A floating plate presses a wet cloth on the floor under a robot's water tank. Two springs between plate and tank supply the force. Datum: the rear of two studs on the plate.

- Studs: 2.4 mm thick, the second 6 mm ahead of the first; their heads will be 4.8 mm across.
- Gap from plate to tank: 3.2 mm on a level floor, 2.4 to 4.2 mm over the float.
- Force from each: 2 N on a level floor, and 1.3 to 2.7 N over the whole float.
- The plate is pushed on from behind, so the tank's smooth underside slides over the spring from front to rear.
- A water channel limits the length to 42 mm behind the datum.
- Always damp.
- Two per robot: 40,000 a year.

A gap of 3 mm leaves no room for a coil, so the spring is a leaf. Spring-hard 301 stainless stands the damp, and a die pierces and bends it from 0.3 mm strip.

The leaf is 10 mm wide and rises 30 mm rearward from a 13 mm foot with two 2.5 mm holes. As it trails, the tank presses it flat instead of catching it. The last 4 mm dip by 15 degrees, so a rounded knee slides on the tank and not an edge.

It is shaped here as fitted, at 5.6 degrees. The die bends it 8 degrees further, which is 4.2 mm at the knee: 3 × 193,000 × 0.0225 × 4.2 / 30³ = 2 N. Over the float that becomes 1.5 to 2.4 N. The highest stress, 2.4 × 30 / 0.15 = 480 MPa, is well below yield.

The free end stands up about 7 mm when the plate is off, where square corners or burrs can cut a hand that changes the cloth. So the die rounds both corners to 2 mm, and the leaves are then tumbled until their edges are free of burrs. The rounding ends short of the knee, which still slides on its full width.

CAD program (build123d, mm):

```python
"""Mop spring. A leaf that trails from its foot and slides under the tank; the two press the cloth down with 4 N.

The origin lies at the bend, on the foot's underside, 4 behind the rear stud; y points forward and z up.
"""

from math import asin, cos, degrees, radians, sin, tan
from build123d import *

DRAFT = 0.6
BELLY = 10  # ground clearance
MOP_TOP = 6.8
LEAF_W = 10
LEAF_T = 0.3
LEAF_FOOT = 13
LEAF_L = 30
LEAF_TIP = 4
LEAF_R = 2.5
LEAF_DIP = 15
LEAF_ROUND = 2  # corners of the free end, which a hand can meet; the burrs are tumbled off
LEAF_STUDS = (4, 10)
STUD_D = 2.4
LEAF_ANGLE = degrees(asin((BELLY - MOP_TOP - LEAF_T + 0.04) / LEAF_L))


def polar(radius, angle, centre=(0, 0)):
    return centre[0] + radius * cos(radians(angle)), centre[1] + radius * sin(radians(angle))


def rounded(shape, corners):
    """The sketch with the corners nearest to each (x, y, radius) rounded."""
    with BuildSketch() as sketch:
        add(shape)
        for x, y, radius in corners:
            fillet(sketch.vertices().sort_by_distance((x, y, 0))[0], radius)
    return sketch.sketch


def outline(*corners):
    """A polygon through (x, y) or (x, y, radius)."""
    with BuildSketch() as sketch:
        Polygon(*[c[:2] for c in corners], align=None)
    return rounded(sketch.sketch, [c for c in corners if len(c) > 2])


def discs(points, diameter):
    with BuildSketch() as sketch, Locations(*points):
        Circle(diameter / 2)
    return sketch.sketch


def prism(shape, start, end, draft=DRAFT, on=Plane.XY):
    """The sketch extruded from one height over a plane to another; it narrows toward the end by the draft."""
    solids = []
    for face in shape.faces():
        solid = Solid.extrude(Pos(0, 0, start) * face, (0, 0, end - start))
        if draft:
            flanks = [f for f in solid.faces() if abs(f.normal_at().Z) < 0.5]
            solid = solid.draft(flanks, Plane((0, 0, start), z_dir=(0, 0, end - start)), draft)
        solids.append(on.location * solid)
    return Part(solids)


def pad(shape, start, end, draft=DRAFT, on=Plane.XY):
    add(prism(shape, start, end, draft, on))


def pocket(shape, start, end, draft=DRAFT, on=Plane.XY):
    add(prism(shape, start, end, draft, on), mode=Mode.SUBTRACT)


def holes(points, diameter, start, end, on=Plane.XY):
    pocket(discs(points, diameter), start, end, 0, on)


SIDE_VIEW = Plane.YZ  # sketches in (y, z), heights along x

knee = polar(LEAF_L, 180 - LEAF_ANGLE)
tip = polar(LEAF_TIP, 180 + LEAF_DIP, knee)
under = [(LEAF_FOOT, 0), (0, 0, LEAF_R + LEAF_T), (*knee, LEAF_R), tip]
crown = polar(LEAF_T / cos(radians(LEAF_ANGLE + LEAF_DIP) / 2), 90 + (LEAF_DIP - LEAF_ANGLE) / 2, knee)
over = [polar(LEAF_T, 90 + LEAF_DIP, tip), (*crown, LEAF_R + LEAF_T), (LEAF_T * tan(radians(LEAF_ANGLE) / 2), LEAF_T, LEAF_R), (LEAF_FOOT, LEAF_T)]
with BuildPart() as leaf:
    pad(outline(*(under + over)[::-1]), -LEAF_W / 2, LEAF_W / 2, 0, SIDE_VIEW)
    holes([(0, y) for y in LEAF_STUDS], STUD_D + 0.1, 0, LEAF_T)
    fillet(leaf.faces().sort_by(Axis.Y)[0].edges().sort_by(SortBy.LENGTH)[:2], LEAF_ROUND)

result = leaf.part
```
